Inside a taped button-pushing cube, one part holds battery and board behind the gearbox. Datum: middle of the cube's underside; (x, z), y rearward.

- Gearbox rear: plane y -1.6; 2.9 mm dowel at (-7.35, 9.80); 1.6 mm screws at (8.6, 3.6), (-8.6, 29.5).
- Motor, 10 × 8, at (8.60, 25.28), reaches y 7.5, or 7.8 if long. Sensor, 11 × 12 × 2.1, lies on the plane round (-4.94, 19.5), from 5.5 below that point to 6.5 above; its pins stand 1.2 higher. Neither may back out; their leads pass rearward.
- CR2 cell, 15.6 × 26 to 27, along x at y 8, z 10.4; removed rearward.
- Two contacts, 0.3 × 11 strip, enter from the front, 2.8 mm feet on the plane, backs 29.4 apart; up to about 10 N each. The middle 6 mm is a leaf that presses the cell; its end flares 1.1 past the back. Wings beside it reach y 4, and a lead is soldered to the upper one.
- Board, 31 × 13 × 1: front at y 8.8, centre z 25.9, top edge notched 0.6 at x ±6.3 to ±13.7, bottom edge 1 at x -10.1 to 1.6 for the leads. Plugs press on from behind.
- Room: 31.8 square, to y 11.6. The cover's four spring tabs reach in to y 6.55 at x ±6.9 to ±9.9, z 1.3 to 2.4 and 32.1 to 33.2, and bend 0.4 inward.
- 1 m boxed drop; 200,000 a year.

A 1.1 mm deck on the gearbox gives every neighbour the same reference. The dowel and two screws locate and hold it. ABS suits the snap hooks and the drop.

Below, a bracket round each end of the cell, with saddles, leaves the middle open. Windows in the deck let the contacts in from the front. Their feet lie in recesses 0.3 mm deep, so the gearbox traps them.

Above, the motor and sensor pass through a window, and a strap behind each stops it backing out. The motor's strap leaves room for the long one, and ends at y 8.8, where it also backs the board while plugs are pressed on. Three hooks hold the board, two above and one below; with the draft taken off, their barbs overlap its edge by 0.3 mm.

Straps and barbs are undercuts. The deck is open under each, and their edges lean 3°, so the two mould halves shut against each other there. That saves every slide.

The part in build123d (millimetres):

```python
"""Chassis."""

from math import cos, radians, sin, tan
from build123d import *

DRAFT = 0.5
SHUT_OFF = 3  # lean of the edges along which cavity and core slide onto each other
WALL = 1.2
RIB = 1
PLAY = 0.1
LEAD_IN = 0.3
CUBE = 34.5
HALF = CUBE / 2
SHIFT = 0.3
STAGES = [(0.3, 9, 46), (0.3, 11, 45), (0.3, 11, 44), (0.5, 10, 30)]  # module, pinion, wheel
BEARINGS = [76, 46, 10, -104]  # direction from each wheel to the pinion that drives it
RACK_MODULE, DRIVE_TEETH = 0.7, 11
DRIVE_R = RACK_MODULE * DRIVE_TEETH / 2
OUTPUT = (-DRIVE_R - (1.25 + SHIFT) * RACK_MODULE, 19.5)  # x, z: the rack's root lies on the middle plane
AXES = [OUTPUT]  # becomes: motor, first, second, third, output
for (module, small, large), bearing in zip(STAGES[::-1], BEARINGS[::-1]):
    centres = module * (small + large) / 2
    AXES.insert(0, (AXES[0][0] + centres * cos(radians(bearing)), AXES[0][1] + centres * sin(radians(bearing))))
MOTOR = AXES[0]
LID_Y, BOX_T, BOX_DEPTH = -11.6, 1.1, 10
BOX_REAR_Y = LID_Y + BOX_DEPTH
GEAR_BOSS_D = 2.9
CLEAR_D = 1.8
FRAME_SCREWS = [(8.6, 3.6), (-8.6, 29.5)]
MOTOR_D, MOTOR_FLATS, MOTOR_LENGTH = 10, 8, 15  # size M20
TAIL_BOSS_LENGTH = 0.4
MOTOR_Y = -7.9  # its front face
MOTOR_ROOM = 0.3  # behind it, for a long one
TAG_PITCH = 3.6
POT_W = 11
POT_BELOW = 5.5
POT_ABOVE = 6.5
POT_T = 2.1
POT_PITCH = 2
POT_LEAD = 1.2
CELL_D = 15.6
CELL_Y, CELL_Z = 8, 10.4
CHASSIS_W, CHASSIS_R, CHASSIS_T = 31.6, 2, 1.1
DECK_Y = BOX_REAR_Y + CHASSIS_T
BAY_W, BAY_H = CHASSIS_W - 2 * CHASSIS_T, CELL_D + PLAY
CRADLE_Y, CRADLE_GAP = 11.5, 20.8
SADDLE_X, SADDLE_H = 11.6, 9.4
CONTACT_T = 0.3
CONTACT_W = 11
CONTACT_FOOT = 2.8
CONTACT_GRIP = 0.04
LEAF_W = 6
WING_BACKED = 2.3
CONTACT_WINDOW = 1.5
BOARD_H = 13
BOARD_T = 1
BOARD_Y, BOARD_Z = 8.8, 25.9  # front face, middle; it lies behind the motor
HOOK_W, HOOK_X, LOWER_HOOK_X, HOOK_WINDOW, NOTCH_DEPTH = 2.4, 12.2, 4.6, 3.4, 0.6
BARB, BARB_LENGTH, HOOK_FOOT, STRAP_W = 0.4, 1.3, 5, 2.6
REAR = (0, 1, 0)


def across(y):
    """Sketch plane at depth y, drawn in x and z; its normal points to the front."""
    return Plane.XZ.offset(-y)


def facing_front(place, y):
    """At (x, z) and depth y, with z to the front."""
    return across(y).location * Pos(*place)


def lean(depth, angle=DRAFT):
    """What the draft takes off a wall of that depth."""
    return depth * tan(radians(angle))


def motor_outline(grow=0):
    """Section of the flat-sided motor can."""
    with BuildSketch() as outline:
        Circle(MOTOR_D / 2 + grow)
        Rectangle(2 * MOTOR_D, MOTOR_FLATS + 2 * grow, mode=Mode.INTERSECT)
    return outline.sketch


HOOKS = [(side * HOOK_X, BOARD_Z + BOARD_H / 2 - NOTCH_DEPTH + PLAY, 1) for side in (-1, 1)] + [(LOWER_HOOK_X, BOARD_Z - BOARD_H / 2 - PLAY, -1)]
HOOK_Y = BOARD_Y + BOARD_T + 1.5 * PLAY
HOOK_ROOT_W = HOOK_W + 2 * lean(HOOK_FOOT, SHUT_OFF)  # on the deck; a hook has its named width where it leaves its foot


def leaning_block(place, width, height, end, turn=0, under=DRAFT):
    """From the deck to depth end. Its flanks lean by the shut-off angle, its top by the draft, and its underside by under."""
    length = end - DECK_Y
    with BuildPart() as block:
        with BuildSketch(facing_front(place, DECK_Y) * Rot(0, 0, turn)):
            Rectangle(width, height)
        with BuildSketch(facing_front(place, end) * Rot(0, 0, turn)):
            with Locations((0, (lean(length, under) - lean(length)) / 2)):
                Rectangle(width - 2 * lean(length, SHUT_OFF), height - lean(length) - lean(length, under))
        loft()
    return block.part


def chassis_undercuts():
    """Rooms under the two straps and under the barbs of the board's hooks, flush with their leaning edges."""
    with BuildPart() as rooms:
        add(leaning_block(MOTOR, STRAP_W, MOTOR_FLATS + 3 * PLAY, MOTOR_Y + MOTOR_LENGTH + TAIL_BOSS_LENGTH + MOTOR_ROOM))
        add(leaning_block(OUTPUT, 2 * STRAP_W, POT_W + 2 * PLAY, BOX_REAR_Y + POT_T + PLAY / 2, turn=90))
        for x, z, out in HOOKS:
            add(leaning_block((x, z - out * HOOK_WINDOW / 2), HOOK_ROOT_W, HOOK_WINDOW, HOOK_Y, turn=90 - 90 * out, under=SHUT_OFF))
    return rooms.part


cradle_h = BAY_H + 2 * CHASSIS_T
with BuildPart() as chassis:
    # Cradle: a bracket round each end of the cell
    with BuildSketch(across(DECK_Y)):
        with Locations((0, CELL_Z)):
            RectangleRounded(CHASSIS_W, cradle_h, CHASSIS_R)
            RectangleRounded(BAY_W, BAY_H, CHASSIS_R - CHASSIS_T, mode=Mode.SUBTRACT)
            Rectangle(CRADLE_GAP, 2 * cradle_h, mode=Mode.SUBTRACT)
    extrude(amount=CRADLE_Y - DECK_Y, dir=REAR, taper=DRAFT)
    fillet([e for e in chassis.edges().filter_by(Axis.Z, tolerance=1).group_by(Axis.Y)[-1] if abs(e.center().X) < CRADLE_GAP / 2 + 1], WALL)
    # Cheeks, on which the board lies, and the deck
    with BuildSketch(across(DECK_Y)):
        with Locations(*[(side * (CHASSIS_W - CHASSIS_T) / 2, CELL_Z + BAY_H / 2 - 1) for side in (-1, 1)]):
            Rectangle(CHASSIS_T, BOARD_H, align=(Align.CENTER, Align.MIN))
    extrude(amount=BOARD_Y - DECK_Y, dir=REAR, taper=DRAFT)
    with BuildSketch(across(DECK_Y)):
        with Locations((0, HALF)):
            RectangleRounded(CHASSIS_W, CHASSIS_W, CHASSIS_R)
    extrude(amount=CHASSIS_T)
    # Saddles for the cell
    with BuildSketch(Plane.YZ.offset(-SADDLE_X), Plane.YZ.offset(SADDLE_X)):
        with Locations((DECK_Y, CELL_Z)):
            Rectangle(CELL_Y / 2, SADDLE_H, align=(Align.MIN, Align.CENTER))
        with Locations((CELL_Y, CELL_Z)):
            Circle(BAY_H / 2, mode=Mode.SUBTRACT)
    extrude(amount=RIB / 2, both=True)
    # Straps behind the motor and the potentiometer
    add(leaning_block(MOTOR, STRAP_W, MOTOR_FLATS + 2 * CHASSIS_T + 3 * PLAY, BOARD_Y))
    add(leaning_block(OUTPUT, 2 * STRAP_W, POT_W + 2 * CHASSIS_T, BOX_REAR_Y + POT_T + BOX_T, turn=90))
    # Snap hooks for the board, each on a stiff foot
    for x, z, out in HOOKS:
        with BuildSketch(across(DECK_Y)):
            with Locations((x, z)):
                Rectangle(HOOK_W + 2 * (RIB + PLAY), 2 * RIB)
        extrude(amount=HOOK_FOOT, dir=REAR, taper=DRAFT)
        add(leaning_block((x, z + out * (RIB - BARB - PLAY) / 2), HOOK_ROOT_W, RIB + BARB + PLAY, HOOK_Y + BARB_LENGTH))
        crown = chassis.edges().filter_by(Axis.X).sort_by_distance((x, HOOK_Y + BARB_LENGTH, z - out * BARB))[0]
        chamfer(crown, 2 * LEAD_IN + PLAY)
    add(chassis_undercuts(), mode=Mode.SUBTRACT)
    # Windows in the deck: one for motor and potentiometer, which their leads and plug pass through, and one under each barb
    with BuildSketch(across(DECK_Y)):
        with Locations(MOTOR):
            add(motor_outline(1.5 * PLAY))
        with Locations(OUTPUT):
            with Locations((0, (POT_ABOVE - POT_BELOW) / 2)):
                Rectangle(POT_W + 2 * PLAY, POT_BELOW + POT_ABOVE + 2 * PLAY)
            Rectangle(3 * POT_PITCH, POT_ABOVE + POT_LEAD + LEAD_IN, align=(Align.CENTER, Align.MIN))
        with Locations((MOTOR[0] - MOTOR_D / 2, MOTOR[1])):
            Rectangle(MOTOR_FLATS, TAG_PITCH + 2 * RIB)
        with Locations(*[(x, z - out * HOOK_WINDOW / 2) for x, z, out in HOOKS]):
            Rectangle(HOOK_ROOT_W, HOOK_WINDOW)
    extrude(amount=CHASSIS_T, mode=Mode.SUBTRACT)
    # Each contact comes through a window, and its foot lies in a recess
    for depth, width in ((CHASSIS_T, CONTACT_WINDOW), (CONTACT_T, CONTACT_FOOT + PLAY / 2)):
        with BuildSketch(across(BOX_REAR_Y)):
            with Locations(*[(side * (BAY_W - width) / 2, CELL_Z) for side in (-1, 1)]):
                Rectangle(width, CONTACT_W - CONTACT_GRIP)
        extrude(amount=depth, dir=REAR, mode=Mode.SUBTRACT)
    # The end walls are slotted for the leaves' lead-ins, and cut back so that the upper wings stand free for soldering
    for y, low, high in ((BOX_REAR_Y, -LEAF_W / 2 - LEAD_IN, LEAF_W / 2 + LEAD_IN), (BOX_REAR_Y + WING_BACKED, 0, CONTACT_W / 2 + RIB)):
        with BuildSketch(across(y)):
            with Locations(*[(side * CHASSIS_W / 2, CELL_Z + low) for side in (-1, 1)]):
                Rectangle(2 * (CHASSIS_T + PLAY), high - low, align=(Align.CENTER, Align.MIN))
        extrude(amount=CRADLE_Y - y, dir=REAR, taper=-DRAFT, mode=Mode.SUBTRACT)
    with BuildSketch(across(DECK_Y)):
        with Locations(*FRAME_SCREWS):
            Circle(CLEAR_D / 2)
        with Locations(AXES[3]):
            Circle((GEAR_BOSS_D + PLAY) / 2)
    extrude(amount=CHASSIS_T, mode=Mode.SUBTRACT)

result = chassis.part
```
